Cleaners lift one cover to reach both tank openings on top of a floor-cleaning robot. Design that cover. Datum: hinge axis; x from the middle, y forward negative, z up.

- Two hinge arms, 20 wide, at x ±120. Their flat seats are centred at y −104, z 26 and rise 5.4° to the rear. Each has two M5 threads, 40 apart.
- A sponge seal lies on the front cover's edge, through (0, −562, −59), (±127, −562, −65), (±189, −555, −76), (±236, −520, −90), (±258, −469, −101). Before it is squeezed it stands about 14 mm from there, up along the robot's outer shape.
- The wet area to be covered reaches x ±210 and back to y −88. On both sides of it the tank's rims rise to 3.5 mm under the robot's outer shape.
- Knobs beneath reach z −19 at x ±151, y −301.
- A Ø32 handle lies on the hinge axis; hands must get round it.
- It opens 95° and is lifted with one hand.
- Water, detergent. 400 a year.

This is a large, light, curved cover, so I form it from ABS sheet, 3 mm when finished. About 0.25 m² at that thickness weighs 0.8 kg, light enough for one hand.

It is domed and carries on the robot's outer shape, which clears the knobs and sheds water to the sides. The edge is routed after forming. In front it follows the seal's curve, so the sponge is squeezed evenly. At the rear it stops about 64 mm ahead of the hinge axis, which leaves some 48 mm for fingers round the handle.

Four shallow dished recesses bring the sheet down onto the arms' seats. Each has a 13 mm flat floor for a 9.5 mm screw head, and flared sides that the sheet can follow without tearing.

The 5.5 mm screw holes are drilled first. The part is then screwed down through them for routing, so edge and hinge agree.

The cover is lifted by an ABS pull in the middle, just behind the front edge, with room for fingers 100 mm wide and 30 mm high. The front edge butts on the sponge and the sides lie 0.5 mm over the tank's rims, so without the pull fingers would get under the rear edge only. There the weight, about 0.31 m from the hinge, would take some 38 N to lift, against 5 N at the pull.

The pull is routed from 20 mm ABS sheet and weighs some 40 g. Its feet are cut to the dome's slope, and it is bonded to the outside once the cover's edge is routed. It stays below the dome's highest point, so the robot gets no taller.

The model, in build123d:

```python
"""Lid, in a frame of its own: the origin lies at y -464, z -93 from the hinge axis, and y rises 15 degrees to the rear.
The constants count from the floor under the robot's drive axle; there the hinge axis lies at y 112, z 1167."""

import math
from functools import cache
from build123d import *

SKIN_Y, TAIL_Y = -200, 165
SKIN = [
    (100, 0, -636, -435, 258, 140, 70, 2.6), (160, 0, -650, -445, 266, 148, 72, 2.55), (250, 0, -660, -452, 274, 158, 73, 2.45),
    (330, 0, -661, -452, 278, TAIL_Y, 73, 2.45), (450, 0, -647, -430, 276, TAIL_Y, 71, 2.55), (620, 0, -619, -385, 273, TAIL_Y, 68, 2.75),
    (800, 0, -585, -330, 270, TAIL_Y, 65, 3), (950, 0, -555, -280, 267, TAIL_Y, 62, 3.1), (1030, 0.03, -533, -255, 266, TAIL_Y, 61, 3.1),
    (1085, 0.07, -508, -235, 263, TAIL_Y, 58, 3.1), (1122, 0.11, -480, -225, 256, 163, 55, 3), (1148, 0.135, -442, -210, 238, 158, 55, 2.9),
    (1166, 0.13, -385, -190, 196, 140, 55, 2.7), (1181, 0.095, -295, -160, 120, 85, 50, 2.4), (1188, 0.075, -185, -120, 45, -30, 25, 2.2)]
COVER = 3
LID_PLANE = Plane((0, -352, 1074), (1, 0, 0), Vector(0, 0, 1).rotate(Axis.X, 15))
LID_LENGTH = 420
LID_FRONT = [(0, -441, 1115), (127, -441, 1109), (187, -434, 1098), (232, -402, 1085)]
LID_SIDE = [(257, -352, 1074), (254, -306, 1108), (244, -251, 1135), (241, -93, 1161), (240, 56, 1183)]
LID_ARM_X = 120
LID_SEAT = (8, 1193)
LID_SEAT_SLOPE = 5.4
LID_SCREW_PITCH = 40
PULL = (100, 30)  # room for fingers: width and height
PULL_BAR = 10
PULL_Y, PULL_Z = (-64, -44), 71  # in the lid's own frame: front and rear of the pull, and the top of the dome under it


def sin(degrees):
    return math.sin(math.radians(degrees))


def cos(degrees):
    return math.cos(math.radians(degrees))


def tan(degrees):
    return math.tan(math.radians(degrees))


def rounded(points, closed=True):
    """Lines through (x, y) or (x, y, corner radius)."""
    spots, ends, edges = [Vector(*p[:2]) for p in points], [], []
    for k, (p, here) in enumerate(zip(points, spots)):
        if len(p) < 3 or not p[2]:
            ends.append((here, None, here))
            continue
        u, v = (spots[k - 1] - here).normalized(), (spots[(k + 1) % len(spots)] - here).normalized()
        half = u.get_angle(v) / 2
        ends.append((here + u * (p[2] / tan(half)), here + (u + v).normalized() * (p[2] / sin(half) - p[2]), here + v * (p[2] / tan(half))))
    for k, (first, middle, last) in enumerate(ends):
        if middle is not None:
            edges.append(Edge.make_three_point_arc(first, middle, last))
        following = ends[(k + 1) % len(ends)][0]
        if (closed or k < len(ends) - 1) and (following - last).length > 1e-6:
            edges.append(Edge.make_line(last, following))
    return Wire(edges)


def outline(points, grow=0):
    wire = rounded(points)
    return Face(wire.offset_2d(grow) if grow else wire)


def oblong(x0, x1, y0, y1, radius=0):
    return [(x0, y0, radius), (x1, y0, radius), (x1, y1, radius), (x0, y1, radius)]


def slab(plane, shape, start, end, mode=Mode.ADD):
    """Extrudes a sketch, or an outline's points, from start to end along the plane's normal."""
    face = outline(shape) if isinstance(shape, list) else shape
    return extrude(face.moved(plane.offset(start).location), end - start, dir=plane.z_dir, mode=mode)


def spun(profile, place=Location(), mode=Mode.ADD):
    """Revolves (radius, height) about the place's z axis."""
    return revolve(outline(profile).moved(place * Plane.XZ.location), Axis(place.position, Plane(place).z_dir), mode=mode)


def drilled(found):
    """Holes by diameter, depth and place, in a wall that may be curved."""
    add([Solid.make_cylinder(d / 2, depth + 3, Plane(place).offset(-depth)) for d, depth, place in found], mode=Mode.SUBTRACT)


def seen(plane, point):
    spot = plane.to_local_coords(Vector(point))
    return Vector(spot.X, spot.Y)


def even(rows, count=46):
    """Rows at even steps, on curves that pass through the given ones and never overshoot them."""
    steps = [math.hypot(b[0] - a[0], max(abs(b[2] - a[2]), abs(b[4] - a[4]))) for a, b in zip(rows, rows[1:])]
    rates = [[(v - u) / h for u, v in zip(a, b)] for a, b, h in zip(rows, rows[1:], steps)]
    slopes = [rates[0], *([2 * p * q / (p + q) if p * q > 0 else 0 for p, q in zip(a, b)] for a, b in zip(rates, rates[1:])), rates[-1]]
    out = []
    for i in range(count):
        s, k = i * sum(steps) / (count - 1), 0
        while k < len(steps) - 1 and s > steps[k]:
            s, k = s - steps[k], k + 1
        t, h = s / steps[k], steps[k]
        out.append([(1 + 2 * t) * (1 - t) ** 2 * a + t * (1 - t) ** 2 * h * p + t * t * (3 - 2 * t) * b + t * t * (t - 1) * h * q
                    for a, b, p, q in zip(rows[k], rows[k + 1], slopes[k], slopes[k + 1])])
    return out


def section(z, rise, nose, shoulder, half, tail, corner, full):
    """One section of the skin as six runs of points: front, side, corner, back, corner, side."""
    front = [(half * sin(t) * r, shoulder + (nose - shoulder) * cos(t) * r) for t in range(-90, 91, 9) for r in [(abs(sin(t)) ** full + abs(cos(t)) ** full) ** (-1 / full)]]
    hip = tail - 1.35 * corner
    side = [(half, shoulder + (hip - shoulder) * k / 3) for k in range(4)]
    bend = [(half - corner + corner * cos(t), hip + (tail - hip) * sin(t)) for t in range(0, 91, 18)]
    back = [((half - corner) * (1 - k), tail) for k in range(3)]
    runs = [front, side, bend, back, *([(-x, y) for x, y in reversed(run)] for run in (bend, side))]
    return [[Vector(x, y, z + rise * (y - SKIN_Y)) for x, y in run] for run in runs]


@cache
def skin(depth=0):
    """The solid whose outside lies depth under the skin."""
    rows = even(SKIN)
    net, wires = [section(*row) for row in rows], []
    for i, (row, runs) in enumerate(zip(rows, net)):
        below, above = net[max(i - 1, 0)], net[min(i + 1, len(net) - 1)]
        fore, across = Vector(0, 1, row[1]).normalized(), Vector(1, 0, 0)
        joints = [-fore, fore, fore, -across, -across, -fore, -fore]
        edges = []
        for j, run in enumerate(runs):
            ways = [joints[j], *(b - a for a, b in zip(run, run[2:])), joints[j + 1]]
            points = [p - way.cross(b - a).normalized() * depth for p, way, a, b in zip(run, ways, below[j], above[j])]
            if i in (0, len(net) - 1):
                points = [Vector(p.X, p.Y, row[0] + row[1] * (p.Y - SKIN_Y) - depth * bool(i)) for p in points]
            tangents = [joints[j] * (points[1] - points[0]).length, joints[j + 1] * (points[-1] - points[-2]).length]
            edges.append(Edge.make_spline(points, tangents, parameters=list(range(len(points))), scale=False))
        wires.append(Wire(edges))
    return Solid.make_loft(wires)


def dish(place, floor, flare, height, grow, corner=0.8):
    """A round recess whose floor lies at the place; grown by the cover's wall it gives the back of the recess."""
    with BuildPart() as cup:
        edge = floor / 2 + grow * tan(45 - flare / 2)
        spun([(0, -grow), (edge, -grow, corner + grow), (edge + (height + grow) * tan(flare), height), (0, height)], place)
    return cup.part


def lid_outline():
    front, side = ([seen(LID_PLANE, p) for p in row] for row in ([*LID_FRONT, LID_SIDE[0]], LID_SIDE))
    brow = Edge.make_spline([*(Vector(-p.X, p.Y) for p in front[:0:-1]), *front])
    flank = rounded([(side[0].X, side[0].Y), (side[1].X, side[1].Y, 300), (side[2].X, side[2].Y, 150), (side[3].X, side[3].Y), (side[4].X, LID_LENGTH + 20), (0, LID_LENGTH + 20)], closed=False)
    return Face(Wire([brow, *flank.edges(), *(e.mirror(Plane.YZ) for e in flank.edges())]))


@cache
def lid_form(wall=0):
    with BuildPart() as form:
        add(skin(wall))
        slab(LID_PLANE, oblong(-400, 400, -300, LID_LENGTH + 4 * wall), -4 * wall, 300, Mode.INTERSECT)
        add([dish(place, 13, 52, 7, wall) for place in LID_SEATS], mode=Mode.SUBTRACT)
    return form.part.moved(LID_PLANE.location.inverse())


def lid_holes():
    return [(5.5, 6, LID_PLANE.location.inverse() * place) for place in LID_SEATS]


def lid_pull():
    """A bow, bonded to the dome. Its legs run on down into the solid form, and end on the dome once that is hollowed."""
    x, z, foot, (front, rear) = PULL[0] / 2, PULL_Z + PULL[1], PULL_Z - 30, PULL_Y
    out, top = x + PULL_BAR, z + PULL_BAR
    with BuildPart() as bow:
        slab(Plane.XZ, [(x, foot), (x, z, 5), (-x, z, 5), (-x, foot), (-out, foot), (-out, top, 12), (out, top, 12), (out, foot)], -rear, -front)
        fillet([edge for k in (0, -1) for edge in bow.faces().sort_by(Axis.Y)[k].edges()], 3)
    return bow.part


SIDES = (1, -1)
LID_SEATS = [Pos(side * LID_ARM_X, *LID_SEAT) * Rot(X=LID_SEAT_SLOPE) * Pos(0, way * LID_SCREW_PITCH / 2, COVER) for side in SIDES for way in SIDES]

with BuildPart() as lid:
    add(lid_form())
    add(lid_pull())
    add(lid_form(COVER), mode=Mode.SUBTRACT)
    slab(Plane.XY, lid_outline(), -20, 300, Mode.INTERSECT)
    drilled(lid_holes())

result = lid.part
```
